A food machine of about 1,000 kg stands on five hollow legs. It rolls on castors and is then jacked off them. This part closes the bottom of a leg and passes the load to castor or jack.

- Leg: 125 mm square, 6 mm wall, standing on the top face. Datum: the leg's axis.
- Castor: M16 stem, 20 mm long, from below on the axis; its seat is 48 mm across.
- Jack: M16 bolt, parallel to the leg, 108 mm out from the axis.
- A 6 mm rib stands on top beside the jack, running from the leg's face to 127 mm from the axis.
- Load: up to 4 kN on one leg over an uneven floor, through either the castor or the jack.
- Wash water must not collect in the leg.
- Wet floor; 200 a year.

The jack sets the thickness. Its 4 kN acts 45.5 mm outside the leg's face, a moment of 182 N m. Across the 129 mm width, a 12 mm plate sees 182,000 / (129 x 12² / 6) = 59 MPa, even without the rib. The same 12 mm holds six turns of M16 thread, so both castor and jack screw straight into the plate.

It is 304, because the floor is wet and it joins a welded leg. The outline is laser-cut, then the two threads are made in a jig, which holds their 108 mm spacing. Three sides stand 2 mm proud of the leg, a ledge for the weld. The fourth runs out to 130 mm at its corners and 136 mm in the middle, and carries the jack and rib. A 13 mm hole, 42 mm from the axis and inside the leg's walls, drains it.

The part in build123d (millimetres):

```python
"""Foot plate."""

from build123d import *

UP = (0, 0, 1)
RIGHT = (1, 0, 0)
BACK = (0, 1, 0)
CUT = Mode.SUBTRACT


def across(axis, at):
    """The plane across an axis. Its coordinates are (y, z), (x, z) or (x, y)."""
    return {"x": Plane.YZ.offset(at), "y": Plane.XZ.offset(-at), "z": Plane.XY.offset(at)}[axis]


def outline_on(plane, outline):
    """A polygon; a third number at a corner is its radius."""
    with BuildSketch() as sketch:
        Polygon(*[corner[:2] for corner in outline], align=None)
        for radius in sorted({corner[2] for corner in outline if len(corner) > 2 and corner[2]}):
            corners = [Vector(corner[:2]) for corner in outline if corner[2:] == (radius,)]
            fillet([v for v in sketch.vertices() if any((Vector(v) - c).length < 1e-4 for c in corners)], radius)
    return plane * sketch.sketch


def prism(axis, start, end, outline, mode=Mode.ADD):
    extrude(outline_on(across(axis, start), outline), amount=end - start, dir={"x": RIGHT, "y": BACK, "z": UP}[axis], mode=mode)


def rounds(axis, start, end, d, *centres, mode=Mode.ADD):
    middle = across(axis, (start + end) / 2)
    with Locations(*[Location(middle) * Pos(*centre) for centre in centres or [(0, 0)]]):
        Cylinder(d / 2, abs(end - start), mode=mode)


def holes(axis, start, end, d, *centres):
    rounds(axis, start, end, d, *centres, mode=CUT)


LEG = 125
FOOT_T = 12
FOOT_TOE = 130
JACK = 108

half = LEG / 2 + 2
with BuildPart() as plate:
    prism("z", 0, FOOT_T, [(-half, -half, 3), (FOOT_TOE, -half, 3), (FOOT_TOE + 6, 0, 30), (FOOT_TOE, half, 3), (-half, half, 3)])
    holes("z", 0, FOOT_T, 16, (0, 0), (JACK, 0))
    holes("z", 0, FOOT_T, 13, (-42, 0))

result = plate.part
```
